A cover is needed for the electronics of a small camera quadcopter; it also carries the camera, and swings open at the nose for service. From the centre of the deck's upper face (front −y), the hinge is an M3 pin along x at y = −60, z = 6.5, between lugs 5.7 mm apart, and M3 fixing points lie 45 mm to the left, right and rear in recesses 9 mm across and 2 mm deep. The camera's 26 x 26 mm case has M2 holes 12.5 mm apart in each side, centred at (0, −34, 17.5) and looking 15° up; from there the case reaches 7 mm back and 3.5 mm forward, the 17.5 mm lens 22 mm forward. The duct mouths, 57 mm in radius about (±63.6, ±63.6), should stay as clear as the camera allows, warm air must escape at the rear, and crashes must not reach the lens; 100 a year, up to 70 °C.

Four hollow walls follow the ducts, 58.5 mm from the rotor axes at the foot and 61 mm at the top, so they never overhang the inlet mouths; only the camera's cheeks and hood do, by about 4 mm at the front. The cover is printed in ABS with its roof on the bed; walls of 1.2 mm and a roof of 1 mm keep it light.

The camera slides in from behind into a 26.4 mm pocket between cheeks 2.8 mm thick, with sunk seats for its screws. A hood of 20 mm bore reaches 23.5 mm forward, 1.5 mm past the lens, and takes the knock first.

A 5.6 mm knuckle under the hood fits between the lugs. The other three corners hold 6.2 mm wells for a driver, on 8.2 mm feet that enter the recesses. Three gills, 2.4 x 18 mm, in each rear wall let the air out.

CAD program (CadQuery, mm):

```python
"""Canopy."""

import math
import cadquery as cq


def polar(radius, angle, *z):
    return (radius * math.cos(math.radians(angle)), radius * math.sin(math.radians(angle)), *z)


ROTOR_R = 90  # centre to each rotor
INNER_R = 45  # centre to the inner pillars
M3_CLEAR = 3.4
M2_CLEAR = 2.4
M3_HEAD_CLEAR = 6.2
FIT = 0.2  # play between printed faces
WALL = 1.3  # two beads
LEAD_IN = 0.5
SPIGOT_D, SPIGOT_H = 8.2, 2  # the canopy's feet in the deck
HINGE_Y, HINGE_RISE = -60, 6.5
HINGE_R, HINGE_W, HINGE_BLEND, KNUCKLE_W, KNUCKLE_EDGE = 3.7, 13, 1, 5.6, 0.3
CANOPY_H = 40
CANOPY_FOOT_ARC, CANOPY_TOP_ARC = 58.5, 61  # its walls are struck from the rotors' axes
NOSE_R = 48  # centre to the front corner's axis
CANOPY_EDGE = 1
CANOPY_WALL, CANOPY_ROOF = 1.2, 1  # two beads, three layers
GILL_W, GILL_H, GILL_Z, GILL_ANGLE = 2.4, 18, 14, 6  # the rear rotors draw the boards' air out here
CAMERA_TILT = 15
CAMERA_Y, CAMERA_RISE = -34, 17.5  # middle of the cheek screws
CAMERA_W = 26
CAMERA_FRONT = 3.5
CAMERA_SCREW_PITCH = 12.5
CHEEK_W, CHEEK_BACK, CHEEK_ROUND, CHEEK_BLEND = 32, 11, 2.2, 2
CHEEK_SINK_D, CHEEK_SINK = 4.4, 1.4
CHEEK_PIVOT_D = 2
HOOD_D, HOOD_ROOT_D, HOOD_BORE, HOOD_L, HOOD_BLEND = 22.6, 27, 20, 23.5, 2


def star(workplane, arc, side, nose):
    """Four hollow sides of radius arc about the rotors, joined by round corners about points on the axes."""
    corners = [cq.Vector(*polar(nose if k == 3 else side, 90 * k)) for k in range(4)]
    rotors = [cq.Vector(*polar(ROTOR_R, 45 + 90 * k)) for k in range(4)]
    start = rotors[-1] + (corners[0] - rotors[-1]).normalized() * arc
    outline = workplane.moveTo(start.x, start.y)
    for k, corner in enumerate(corners):
        after = rotors[k] + (corner - rotors[k]).normalized() * arc
        onward = rotors[k] + (corners[(k + 1) % 4] - rotors[k]).normalized() * arc
        outline = outline.threePointArc(corner + corner.normalized() * (after - corner).Length, after)
        outline = outline.threePointArc(rotors[k] - rotors[k].normalized() * arc, onward)
    return outline.close().val()


CAMERA_PLANE = cq.Plane((0, CAMERA_Y, CAMERA_RISE), (1, 0, 0), (0, *polar(1, 180 - CAMERA_TILT)))


def canopy_outline(height, inset=0):
    arc = CANOPY_FOOT_ARC + (CANOPY_TOP_ARC - CANOPY_FOOT_ARC) * height / CANOPY_H
    return star(cq.Workplane(origin=(0, 0, height)), arc + inset, INNER_R, NOSE_R)


def seams(body, *parts):
    """The edges of body along which its parts meet."""
    own = cq.Compound.makeCompound([edge for part in parts for edge in part.edges().vals()])
    return body.newObject(
        [e for e in body.edges().vals() if own.distance(cq.Vertex.makeVertex(*e.positionAt(0.5).toTuple())) > 1e-3]
    )


wells, face = [polar(INNER_R, angle) for angle in (0, 90, 180)], CAMERA_FRONT + FIT + WALL
shell = cq.Workplane(obj=cq.Solid.makeLoft([canopy_outline(0), canopy_outline(CANOPY_H)], True))
shell = shell.faces(">Z").edges().fillet(CANOPY_EDGE)

# camera cheeks and lens hood
frame = (
    cq.Workplane(CAMERA_PLANE)
    .workplane(offset=-CHEEK_BACK)
    .box(CHEEK_W, CAMERA_W + 2 * (FIT + WALL), CHEEK_BACK + face, centered=(True, True, False))
)
cheeks = frame.edges().fillet(CHEEK_ROUND)
canopy = seams(shell.union(cheeks), shell, cheeks).fillet(CHEEK_BLEND)

flare = (HOOD_ROOT_D - HOOD_D) / 2
flare_r = (flare**2 + HOOD_L**2) / (2 * flare)
half_sweep = math.asin(HOOD_L / flare_r) / 2
hood = (
    cq.Workplane(cq.Plane(CAMERA_PLANE.origin, (1, 0, 0), CAMERA_PLANE.yDir * -1))
    .moveTo(HOOD_ROOT_D / 2, 0)
    .lineTo(0, 0)
    .lineTo(0, HOOD_L)
    .lineTo(HOOD_D / 2, HOOD_L)
    .threePointArc(
        (HOOD_D / 2 + flare_r * (1 - math.cos(half_sweep)), HOOD_L - flare_r * math.sin(half_sweep)),
        (HOOD_ROOT_D / 2, 0),
    )
    .close()
    .revolve(360, (0, 0, 0), (0, 1, 0))
)
canopy = seams(canopy.union(hood), canopy, hood).fillet(HOOD_BLEND)

# hinge knuckle, chamfered to enter between the lugs
web_y = HINGE_Y + HINGE_BLEND  # its web runs up into the hood
knuckle = (
    cq.Workplane("YZ")
    .workplane(offset=-KNUCKLE_W / 2)
    .moveTo(HINGE_Y, HINGE_RISE - HINGE_R)
    .lineTo(-NOSE_R, HINGE_RISE - HINGE_R)
    .lineTo(-NOSE_R, HINGE_RISE + HINGE_R)
    .lineTo(web_y + 2 * HINGE_R, HINGE_RISE + HINGE_R)
    .lineTo(web_y + 2 * HINGE_R, HINGE_RISE + 2 * HINGE_R)
    .lineTo(web_y, HINGE_RISE + 2 * HINGE_R)
    .lineTo(web_y, HINGE_RISE + HINGE_R)
    .lineTo(HINGE_Y, HINGE_RISE + HINGE_R)
    .threePointArc((HINGE_Y - HINGE_R, HINGE_RISE), (HINGE_Y, HINGE_RISE - HINGE_R))
    .close()
    .extrude(KNUCKLE_W)
    .faces("|X")
    .edges()
    .chamfer(KNUCKLE_EDGE)
)
canopy = canopy.union(knuckle)

# hollow, but for the corners with the screws' wells, a frame round the camera and the knuckle's root
pillars = cq.Workplane().pushPoints(wells).circle(M3_HEAD_CLEAR / 2 + WALL).extrude(CANOPY_H, both=True)
corner_blocks = (
    cq.Workplane()
    .polarArray(INNER_R - WALL, 0, 180, 3)
    .box(NOSE_R, NOSE_R, 2 * CANOPY_H, centered=(False, True, True))
)
root = (
    cq.Workplane(origin=(0, -NOSE_R - HINGE_R / 2 - CHEEK_W / 2, HINGE_RISE + 2 * HINGE_R))
    .rect(CHEEK_W, CHEEK_W)
    .extrude(-CANOPY_H)
)
hollow = (
    cq.Workplane(
        obj=cq.Solid.makeLoft(
            [canopy_outline(-1, CANOPY_WALL), canopy_outline(CANOPY_H - CANOPY_ROOF, CANOPY_WALL)], True
        )
    )
    .cut(pillars)
    .cut(corner_blocks)
    .cut(frame)
    .cut(root)
)
canopy = canopy.cut(hollow)

canopy = canopy.cut(cq.Workplane(CAMERA_PLANE).circle(HOOD_BORE / 2).extrude(HOOD_L + 1))
canopy = canopy.cut(
    cq.Workplane(CAMERA_PLANE)
    .workplane(offset=CAMERA_FRONT + FIT)
    .rect(CAMERA_W + 2 * FIT, CAMERA_W + 2 * FIT)
    .extrude(-2 * CHEEK_BACK)
)
for side in (-1, 1):
    cheek = cq.Plane(CAMERA_PLANE.toWorldCoords((side * CHEEK_W / 2, 0, 0)), CAMERA_PLANE.yDir, (side, 0, 0))
    screws = cq.Workplane(cheek).rarray(CAMERA_SCREW_PITCH, 1, 2, 1)
    canopy = (
        canopy.cut(cq.Workplane(cheek).circle(CHEEK_PIVOT_D / 2).extrude(CHEEK_W - CAMERA_W, both=True))
        .cut(screws.circle(M2_CLEAR / 2).extrude(CHEEK_W - CAMERA_W, both=True))
        .cut(
            cq.Workplane(cheek)
            .rarray(CAMERA_SCREW_PITCH, 1, 2, 1)
            .circle(CHEEK_SINK_D / 2)
            .extrude(CHEEK_SINK, both=True)
        )
    )

# gills in the two rear walls
for bearing in (45, 135):
    canopy = canopy.cut(
        cq.Workplane(origin=polar(ROTOR_R, bearing, GILL_Z))
        .polarArray(CANOPY_FOOT_ARC, bearing + 180 - GILL_ANGLE, 2 * GILL_ANGLE, 3)
        .box(2 * CHEEK_BACK, GILL_W, GILL_H)
    )

# screw wells in three corners, on feet that enter the deck
spigots = (
    cq.Workplane()
    .pushPoints(wells)
    .circle(SPIGOT_D / 2)
    .extrude(-SPIGOT_H)
    .faces("<Z")
    .edges()
    .chamfer(LEAD_IN)
)
canopy = (
    canopy.union(spigots)
    .cut(cq.Workplane().pushPoints(wells).circle(M3_HEAD_CLEAR / 2).extrude(CANOPY_H))
    .cut(cq.Workplane().pushPoints(wells).circle(M3_CLEAR / 2).extrude(-SPIGOT_H))
    .cut(
        cq.Workplane("YZ")
        .center(HINGE_Y, HINGE_RISE)
        .circle(M3_CLEAR / 2)
        .extrude(HINGE_W / 2, both=True)
    )
)

result = canopy
```
